- Insulates the end of a motor's stator stack from its coils. The same part serves both ends; at the rear it also carries a sensor board.
- Datum: end face of the stack, z = 0, outward positive.
- Stack: 28 mm bore, twelve teeth 4 mm wide, slots out to 52 mm, lined with 0.25 mm paper whose edge must be covered along the teeth.
- Coils: 0.75 mm wire, needle wound over the part; they must not slip toward rotor or shield.
- Board: underside at z = 8.5, 1.6 mm thick, held at (±23.4, ±12.4) mm. Three of these places have 1 mm solder pins at 24 V; the fourth must fix the board's angle.
- Metal shield around it: 52.6 mm round, widened to 54 x 32 mm; the front one is 11.5 mm deep.
- Winding at about 100 °C.
- 6,000 a year.

Thin walls, posts and 6,000 pieces a year point to injection moulding. PA6 with 30% glass stays stiff at 100 °C.

A 1 mm cheek covers the stack's end. Over each tooth it is 4.6 mm wide, so it laps 0.3 mm past the tooth on each side and covers the paper's edge there. Tongues reach 2 mm into the slots, at their outer ends, and locate the part.

A ring 51.4 mm across keeps the coils off the shield, and a tab on each tooth keeps them off the rotor. Both rise 3.5 mm above the cheek.

Three posts hold the pins. Above the ring they continue as curved walls, open inward for the wires, so plastic stands between each live pin and the shield. The fourth post ends in a 2 mm peg that keys the board. At 10.5 mm it still fits the front shield.

The mould parts on the stack face, and the tall posts have 0.5° of draft.

CAD program (CadQuery, mm):

```python
"""Slot insulator. A cheek on the stack's end, with a tongue in each slot, fences for the coils, and the posts that carry the Hall board."""

import math
import cadquery as cq

LEAD = 0.5  # radius of the corners at the slots' outer ends
SLOTS = 12
STATOR_BORE = 28
SLOT_OUT = 52
TOOTH_W = 4
CHEEK_T, CHEEK_LAP, TONGUE_L = 1, 0.3, 2  # the slot insulator laps over the paper's edge
FENCE_H, FENCE_D, FENCE_T, TAB_R, TAB_T = 3.5, 51.4, 1, 15.1, 1.1  # it fences the coils in
POST_X, POST_Y, POST_D = 23.4, 12.4, 5.4  # four posts in the corners of the shield's hollow
GUARD_D, GUARD_FROM, GUARD_DRAFT = 3.5, 26, 0.5  # a wall between each terminal and the shield
PILLAR_D = 3.4
PEG_D = 2
PEG_H = 2
TERMINAL_D = 1
FENCE_TOP = CHEEK_T + FENCE_H
GLUE = 0.05
BOARD_Z = 8.5

TERMINALS = [(POST_X, POST_Y), (-POST_X, POST_Y), (POST_X, -POST_Y)]  # U, V, W
PEG = (-POST_X, -POST_Y)


def flat_ring(outside, hole, thickness):
    return cq.Workplane("XY").circle(outside / 2).circle(hole / 2).extrude(thickness)


def teeth(thickness):
    """The stack's twelve teeth, widened by the cheek's lap over the slots."""
    return (
        cq.Workplane("XY")
        .polarArray(SLOT_OUT / 2, 0, 360, SLOTS)
        .rect(SLOT_OUT - STATOR_BORE, TOOTH_W + 2 * CHEEK_LAP)
        .extrude(thickness)
    )


def cone(d, z0, z1):
    """A moulded post or core: d across at z0, narrowing toward z1."""
    height = abs(z1 - z0)
    end_r = d / 2 - height * math.tan(math.radians(GUARD_DRAFT))
    return cq.Workplane(
        obj=cq.Solid.makeCone(d / 2, end_r, height, cq.Vector(0, 0, z0), cq.Vector(0, 0, z1 - z0))
    )


def terminal_guard():
    """A cup's wall round a terminal, from the stack's end to the Hall board."""
    flare = 2 * (BOARD_Z - FENCE_TOP) * math.tan(math.radians(GUARD_DRAFT))
    hole = cq.Workplane("XY", origin=(0, 0, FENCE_TOP)).circle(TERMINAL_D / 2 + GLUE).extrude(-FENCE_H)
    return cone(POST_D, 0, BOARD_Z).cut(cone(GUARD_D + flare, BOARD_Z, FENCE_TOP)).cut(hole)


fence_in, guard = FENCE_D - 2 * FENCE_T, terminal_guard()
coil_space = cq.Workplane("XY").circle(fence_in / 2).extrude(FENCE_TOP)
board_space = cone(2 * GUARD_FROM + 0.1, BOARD_Z, FENCE_TOP)

insulator = flat_ring(FENCE_D, fence_in, FENCE_TOP)
for x, y in TERMINALS:
    insulator = insulator.union(guard.translate((x, y, 0)).cut(board_space).cut(coil_space))

pillar = (
    cone(PILLAR_D, 0, BOARD_Z)
    .faces(">Z")
    .workplane()
    .circle(PEG_D / 2)
    .extrude(PEG_H)
    .faces(">Z")
    .edges()
    .chamfer(0.3)
)
insulator = insulator.union(pillar.translate((*PEG, 0)))

# the cheek's spokes end inside the fence
cheek = teeth(CHEEK_T).intersect(flat_ring(fence_in + FENCE_T, 2 * TAB_R - TAB_T, CHEEK_T))
tabs = (
    cq.Workplane("XY", origin=(0, 0, CHEEK_T))
    .polarArray(TAB_R, 0, 360, SLOTS)
    .rect(TAB_T, TOOTH_W)
    .extrude(FENCE_H)
)
tongues = (
    flat_ring(FENCE_D, fence_in, -TONGUE_L)
    .cut(teeth(-TONGUE_L))
    .edges("|Z")
    .filter(lambda e: math.hypot(e.Center().x, e.Center().y) > (FENCE_D - FENCE_T) / 2)
    .fillet(LEAD)
)

result = insulator.union(cheek).union(tabs).union(tongues)
```
